- Joins a ball nut to a rail's runner block and to the table above, and strikes the far end stop.
- Datum (mm): screw axis; y from the runner's middle, positive away from the motor.
- Runner: top 15 below the axis, 47 wide, steel 39.4 long, M5 on 38 x 30. Its right edge is the reference.
- Nut: flange seat at y −31.5, body 28 x 32 behind it, M5 at x ±17.55, 7.27 above and below the axis. The 16 mm screw must centre the nut.
- Table plate: underside 21 above the axis, with 4 mm dowels at x ±10, y 15.
- Stop ring: 28 outside, 19 bore, met at y 25.5.
- Frame walls at x ±28.5.
- Load: 2,260 N along the axis.
- 300 a year.

The flange seat must stand square to the rail, so a lip, 2 wide and 3 deep, lies against the runner's reference edge. Lip and seat are cut in one holding. The part is milled from 6061-T6 bar.

Two pillars, 21 and 9.5 thick, stand on a 7 thick saddle and take the long M5 screws down to the runner. The nut's bore is 28.4, so the nut floats 0.2 and settles on the screw before its flange is tightened. An 18 bore passes the screw.

A nose, 5.5 long and 30 high, meets the whole stop ring. That load bends the saddle: 2,260 × 11.5 / 192 plus 14 direct is about 150 MPa, even without help from the runner or table plate.

Under the bore only 0.8 is left. The housing is bored while solid and opened between the pillars last.

The part in OpenSCAD (millimetres):

```openscad
// Nut housing. About the screw's axis at the carriage's centre: two pillars on a saddle, a lip along the runner, and a nose for the far buffer.

$fn = 96;
eps = 0.01;

AXIS_Z = 46;
LEAD_IN = 0.5;
CLEAR = [[3, 3.4], [4, 4.5], [5, 5.5], [6, 6.6]];  // clearance holes
TAP_DRILL = [[3, 2.5], [4, 3.3], [5, 4.2], [6, 5]];
POINT = tan(31);  // a 118 degree drill's cone, height over radius
LOWER_Z = 67;
RAIL_Z = 7;
RUNNER_W = 47;
RUNNER_H = 24;
RUNNER_HOLES = [38, 30];
FLANGE_PCD = 38;
NUT_PORT_ANGLE = 22.5;  // from the flats; the nut is turned back by as much, so that its nipple lies level, under the table
FLANGE_HOLES = [0, 45, 180, 225, 135, 315];
FLANGE_SCREWS = [for (i = [0:3]) FLANGE_HOLES[i] - NUT_PORT_ANGLE];  // as fitted: two on each side, above and below the axis
HOUSING_FRONT = 31.5;
HOUSING_BORE = 28.4;  // the nut floats 0.2 each way, and so centres on the screw before its flange is tightened
BORE_DEPTH = 35;
HOUSING_TOP = LOWER_Z - AXIS_Z;
HOUSING_BOTTOM = RAIL_Z + RUNNER_H - AXIS_Z;
SADDLE_L = 21;
SADDLE_T = 7;
PILLAR_T = 9.5;
HOUSING_REAR = SADDLE_L / 2 + PILLAR_T;
NOSE_Y = 25.5;  // a square nose, blended into the rear pillar, meets the far buffer
NOSE_W = 30;
NOSE_R = 8.5;
NOSE_BORE = 18;
EDGE_W = 2;  // a lip lies against the runner's reference edge, and squares the flange's seat to the rail
EDGE_H = 3;
FLANGE_TAP = 11.5;
FLANGE_DRILL = HOUSING_FRONT - RUNNER_HOLES[1] / 2;  // the drill runs on into the upright holes, and leaves no skin
DOWEL_D = 4;
DOWEL_SPAN = 20;
DOWEL_DEPTH = 5.5;
DOWEL_DRILL = 6.5;
DOWEL_PRESS_D = 3.98;
DOWEL_MOUTH = 4.6;

side = RUNNER_W / 2;
lip = HOUSING_BOTTOM - EDGE_H;
saddle = HOUSING_BOTTOM + SADDLE_T;

function on_flange(angle) = FLANGE_PCD / 2 * [cos(angle), sin(angle)];

// What a tap or reamer leaves of a drilled hole, from z = 0 downward.
module blind_hole(d, depth, drill_d, drill_depth) {
    rotate_extrude()
        polygon([
            [0, eps], [d / 2, eps], [d / 2, -depth],
            [drill_d / 2, -depth], [drill_d / 2, -drill_depth],
            [0, -drill_depth - drill_d / 2 * POINT]
        ]);
}

module tapped(d, depth, drill_depth) {
    blind_hole(d, depth, lookup(d, TAP_DRILL), drill_depth);
}

// A 45 degree chamfer of size c around the mouth of a hole at z = 0.
module mouth(d, c) {
    translate([0, 0, -c - eps])
        cylinder(h = c + 2 * eps, r1 = d / 2 - eps, r2 = d / 2 + c + eps);
}

// The nut housing from above, with its lip and nose.
module housing_plan() {
    difference() {
        translate([-side, -HOUSING_FRONT])
            square([RUNNER_W + EDGE_W, HOUSING_FRONT + NOSE_Y]);
        for (x = [-NOSE_W, NOSE_W])
            translate([x, HOUSING_REAR + NOSE_W / 2])
                offset(r = NOSE_R)
                    square(NOSE_W - 2 * NOSE_R, center = true);
    }
}

// The nut housing from the front.
module housing_profile() {
    polygon([
        [-side, HOUSING_BOTTOM], [side, HOUSING_BOTTOM],
        [side, lip + LEAD_IN], [side + LEAD_IN, lip], [side + EDGE_W, lip],
        [side + EDGE_W, saddle], [side, saddle],
        [side, HOUSING_TOP], [-side, HOUSING_TOP]
    ]);
}

module housing() {
    difference() {
        intersection() {
            translate([0, 0, lip - eps])
                linear_extrude(HOUSING_TOP - lip + 2 * eps)
                    housing_plan();
            rotate([90, 0, 0])
                linear_extrude(2 * (HOUSING_FRONT + eps), center = true)
                    housing_profile();
        }

        // above the nose
        translate([-side - eps, HOUSING_REAR, NOSE_W / 2])
            cube([RUNNER_W + 2 * eps, NOSE_Y, HOUSING_TOP]);

        // between the pillars
        translate([-side - eps, -SADDLE_L / 2, saddle])
            cube([RUNNER_W + 2 * eps, SADDLE_L, HOUSING_TOP - HOUSING_BOTTOM]);

        // bores and flange screws, from the front
        translate([0, -HOUSING_FRONT, 0])
            rotate([90, 0, 0]) {
                translate([0, 0, -HOUSING_FRONT - NOSE_Y - 1])
                    cylinder(h = HOUSING_FRONT + NOSE_Y + 2, d = NOSE_BORE);
                translate([0, 0, -BORE_DEPTH])
                    cylinder(h = BORE_DEPTH + eps, d = HOUSING_BORE);
                mouth(HOUSING_BORE, LEAD_IN);
                for (angle = FLANGE_SCREWS)
                    translate(on_flange(angle))
                        tapped(5, FLANGE_TAP, FLANGE_DRILL);
            }

        // runner screws
        for (x = [-1, 1], y = [-1, 1])
            translate([x * RUNNER_HOLES[0] / 2, y * RUNNER_HOLES[1] / 2, lip - 1])
                cylinder(h = HOUSING_TOP - lip + 2, d = lookup(5, CLEAR));

        // dowels
        for (x = [-1, 1])
            translate([x * DOWEL_SPAN / 2, RUNNER_HOLES[1] / 2, HOUSING_TOP]) {
                blind_hole(DOWEL_PRESS_D, DOWEL_DEPTH, DOWEL_D - 0.2, DOWEL_DRILL);
                mouth(DOWEL_PRESS_D, (DOWEL_MOUTH - DOWEL_PRESS_D) / 2);
            }
    }
}

housing();
```
